Four times in each robot's waist, a cross is clamped to the inner ring of a 698 bearing (8 mm bore, inner ring 11.5 mm outside), and something must fill the 4.5 mm between the cross's flat face, 16 mm high, and that ring. A shoulder screw, 8 mm on its shoulder, passes through ring and filler and clamps them with about 4 kN; it goes in last, when nobody can reach the filler to line it up. From 0.5 mm off the cross's face outward, a plate with a 16 mm bore surrounds the space, holds the bearing's outer ring and swings 15° each way about the filler, indoors and dry, in a yearly need of 160.

The filler must press on the inner ring only, stay clear of the swinging plate, and wait near the centre until the screw comes. A turned ring does all three.

Its nose is 11 mm across and 1 mm long, so it bears inside the 11.5 mm ring and keeps the rest 1 mm away from the outer ring. The other 3.5 mm is a collar of 15.4 mm. In the 16 mm bore it can drop only 0.3 mm, so the screw's end finds the hole. Once clamped, the same 0.3 mm is its running clearance.

The bore is 8.1 mm, a free fit on the shoulder. At the nose the clamp gives 4,000 N / 43.5 mm² = 92 MPa, which stainless 303 bears. That steel also turns cleanly and needs no plating that would change the length. The piece is parted off from bar and faced to 4.5 mm, the one size that sets the bearing's position.

CAD program (build123d, mm):

```python
"""Waist spacer. Between the cross and a bearing's inner ring. Its collar keeps it near the middle of the bore until the screw comes."""

from build123d import *

BEARINGS = {"686": (6, 13, 5, 8.2), "698": (8, 19, 6, 11.5)}  # bore, outside, width, inner ring
CROSS_W = 41
CHEEK_T = 10
CHEEK_IN = 21
CHEEK_BORE = 16
TRUNNION_HEAD = (11, 3)
WAIST_SPACER_H = CHEEK_IN + CHEEK_T - BEARINGS["698"][2] - CROSS_W / 2
WAIST_SPACER = [(CHEEK_BORE - 0.6, 0), (CHEEK_BORE - 0.6, WAIST_SPACER_H - 1), (TRUNNION_HEAD[0], WAIST_SPACER_H - 1), (TRUNNION_HEAD[0], WAIST_SPACER_H)]
WAIST_SPACER_BORE = 8.1


def turned(profile):
    """A profile of (diameter, z) revolved about z."""
    return Solid.revolve(Face(Wire.make_polygon([(d / 2, 0, z) for d, z in profile])), 360, Axis.Z)


with BuildPart() as spacer:
    add(turned([(WAIST_SPACER_BORE, 0), *WAIST_SPACER, (WAIST_SPACER_BORE, WAIST_SPACER_H)]))

result = spacer.part
```
